We need a shield between a barbecue's firebox and the gas cylinder below. Datum: the shield's top face; x from the grill's centre, y rearward.

The firebox floor, at about 250 °C, is 27 mm above, with a 30 mm grease drain at x 0, y 21. The head's side walls have inner faces at x ±324.2 and take 4 mm rivets at y −25 and 150, 10 mm down. Two tray rails rivet on from below at x ±78, y −84 and 66; with a full tray they weigh 10 N.

Ignition leads rise at y −145. A second shield slopes down over your front edge, to 13 mm above datum at y −90. The rear wall is at y 255. The cylinder is centred at x −120, y 17 and is 315 mm across. The burners need 14,000 mm² of air from below, but none over the cylinder. 40,000 a year.

A flat tray of 0.6 mm galvanised DX51D does this, blanked and pierced in one stroke and then folded. It spans the full 648.4 mm between the walls, with 20 mm flanges turned down for the rivets.

It runs from y −110 to 230. That leaves the leads free in front and still puts 20 mm of it under the sloping shield, so the gap between the two gives the cylinder no straight view of the firebox. The front and rear edges turn up 10 mm, which stiffens the thin sheet.

The drain gets a 60 mm hole, so drips fall clear of the edge. Twelve air slots of 22 × 64 mm, about 15,600 mm², all lie at x 114 or more; the cylinder ends at x 37.

Zinc is good to about 200 °C. The sheet sees a 250 °C firebox across 27 mm of air, so its temperature must be measured.

The model, in OpenSCAD:

```openscad
// Heat shield.

$fn = 96;

T = 0.8;
THIN_T = 0.6;
BEND_R = 1;
THIN_EDGE = BEND_R + THIN_T;  // from an outer face to the start of its bend
RIVET_HOLE = 4.2;
HALF = 325;
SHIELD_Z = 715;
SHIELD_RIVETS = [[-25, 705], [150, 705]];  // over the cylinder
RUNNER_X = 68;
RUNNER_RIVETS = [for (x = [-RUNNER_X - 10, RUNNER_X + 10], y = [-105, 45]) [x, y]];
BOWL_Y = 21;

wide = HALF - T;
front = -110;
back = 230;
middle = (front + back) / 2;
depth = back - front;
side_drop = 20;
end_rise = 10;
eps = 0.1;

// a rectangle standing on y = 0, with its bottom corners rounded
module round_bottom(width, height, r) {
    hull() {
        for (side = [-1, 1])
            translate([side * (width / 2 - r), r])
                circle(r);
        translate([-width / 2, r])
            square([width, height - r]);
    }
}

// section of a sheet with both edges bent up
module channel(width, height) {
    difference() {
        round_bottom(width, height, THIN_EDGE);
        translate([0, THIN_T])
            round_bottom(width - 2 * THIN_T, height, BEND_R);
    }
}

// the top, with its sides bent down
module sides() {
    translate([0, middle, 0])
        rotate([90, 0, 0])
            linear_extrude(height = depth - 2 * THIN_EDGE, center = true)
                mirror([0, 1])
                    channel(2 * wide, side_drop);
}

// the front and back, bent up
module ends() {
    translate([0, middle, -THIN_T])
        rotate([90, 0, 90])
            linear_extrude(height = 2 * (wide - THIN_EDGE), center = true)
                channel(depth, end_rise + THIN_T);
}

// a slot along y
module slot(length, width) {
    hull()
        for (end = [-1, 1])
            translate([0, end * (length - width) / 2])
                circle(d = width);
}

module top_holes() {
    translate([0, BOWL_Y])
        circle(d = 60);

    // air for the burners; none over the cylinder
    for (x = [125:50:275], y = [-45, 60, 165])
        translate([x, y])
            slot(64, 22);

    for (p = RUNNER_RIVETS)
        translate([p[0], p[1] + BOWL_Y])
            circle(d = RIVET_HOLE);
}

module shield() {
    difference() {
        union() {
            sides();
            ends();
        }

        translate([0, 0, -THIN_T - eps])
            linear_extrude(height = THIN_T + 2 * eps)
                top_holes();

        for (p = SHIELD_RIVETS)
            translate([0, p[0], p[1] - SHIELD_Z])
                rotate([0, 90, 0])
                    cylinder(h = 2 * (wide + eps), d = RIVET_HOLE, center = true);
    }
}

shield();
```
